Dirt on an air cylinder's deck must not get under the carriage that slides along it. One seal round the carriage's underside keeps it out, in both directions. Datum: carriage middle and deck surface.

- Deck: flat to 17.2 mm each side of the middle.
- Carriage underside: 0.8 mm above the deck at its lowest, ending 65 mm from the middle. Outside the holding grooves it slopes, from 0.8 mm up at 18.7 mm out to 1.5 mm up at the groove. Across the ends, from 62.5 mm on, it is 1.2 mm up.
- Two holding grooves along the carriage: 1.4 mm wide, centred 14.1 mm out, up to 2.8 mm above the deck.
- At each end it passes round a plate 26.6 mm wide that ends 60.5 mm from the middle.
- A strip 10 mm wide lies flush in the deck, and the seal's ends cross it there. Within 56 mm of the middle it lifts off the deck and must not be touched.
- Drag: under 10 N, since it comes off the cylinder's thrust.
- Up to 2 m/s, -30 to 80 °C; 10,000 a year.

Joints would leak dirt at the corners, so this is one closed loop, moulded in TPU, which wears well and stretches for fitting.

The upright wall is 1.6 mm thick and grips the 1.4 mm grooves by 0.1 mm a side. At the ends there is no groove. There the loop's inside is 0.1 mm short of each plate, so it is stretched round them and stays put.

Drag decides the lip. It slopes outward by 2.1 mm, and its underside rises at 21 degrees behind the edge, so only the edge touches. The deck bends it up by 0.2 mm. I expect about 7 N all round at room temperature, to be tested. TPU is several times stiffer at -30 °C, and 1.4 times is enough to reach 10 N, so expect a miss in the cold: test there too, and thin the 0.7 mm lip until it passes. The edge runs 17 mm from the middle, just on the flat.

The mould parts above the scraping edge, which keeps flash away from it.

The model, in CadQuery:

```python
"""Wiper. A closed loop round the lifted strip, held by its grip in the carriage's grooves. The underside of its lip rises
at 21 degrees behind the scraping edge, so that only this edge lies on the deck.
x and y start from the carriage's middle; z points up, and z = 0 lies 44 mm below the deck."""

import cadquery as cq

MID_Z = 24  # middle of the cylinder barrel's height; the barrel's top is the deck
BARREL_H = 40
DECK_Z = MID_Z + BARREL_H / 2
UNDER_Z = DECK_Z + 0.8
WIPER_Y = 14.9
WIPER_W = 1.6
WIPER_Z = 46.8
WIPER_HALF = 62
WIPER_R = 4
WIPER_ROOT_Z, WIPER_HEEL, WIPER_TIP, WIPER_REACH, WIPER_PRESS = 45.3, 0.5, 0.7, 2.1, 0.2


def wiper_loop(z, inset):
    shape = (
        cq.Sketch()
        .rect(2 * (WIPER_HALF - inset), 2 * (WIPER_Y - inset))
        .vertices()
        .fillet(WIPER_R - inset)
        .reset()
    )
    return shape.moved(cq.Location(cq.Vector(0, 0, z)))


edge = DECK_Z - WIPER_PRESS
run = (WIPER_REACH + WIPER_HEEL) / (UNDER_Z - edge)

body = (
    cq.Workplane("XY")
    .placeSketch(
        wiper_loop(edge - 0.1, -WIPER_REACH),
        wiper_loop(edge + WIPER_TIP, -WIPER_REACH),
        wiper_loop(WIPER_ROOT_Z, 0),
        wiper_loop(WIPER_Z, 0),
    )
    .loft(ruled=True)
)
underside = (
    cq.Workplane("XY")
    .placeSketch(
        wiper_loop(edge - 0.2, -WIPER_REACH - 0.2 * run),
        wiper_loop(UNDER_Z, WIPER_HEEL),
    )
    .loft(ruled=True)
)
opening = cq.Workplane("XY").placeSketch(wiper_loop(edge, WIPER_W)).extrude(WIPER_Z - edge)

result = body.cut(underside).cut(opening)
```
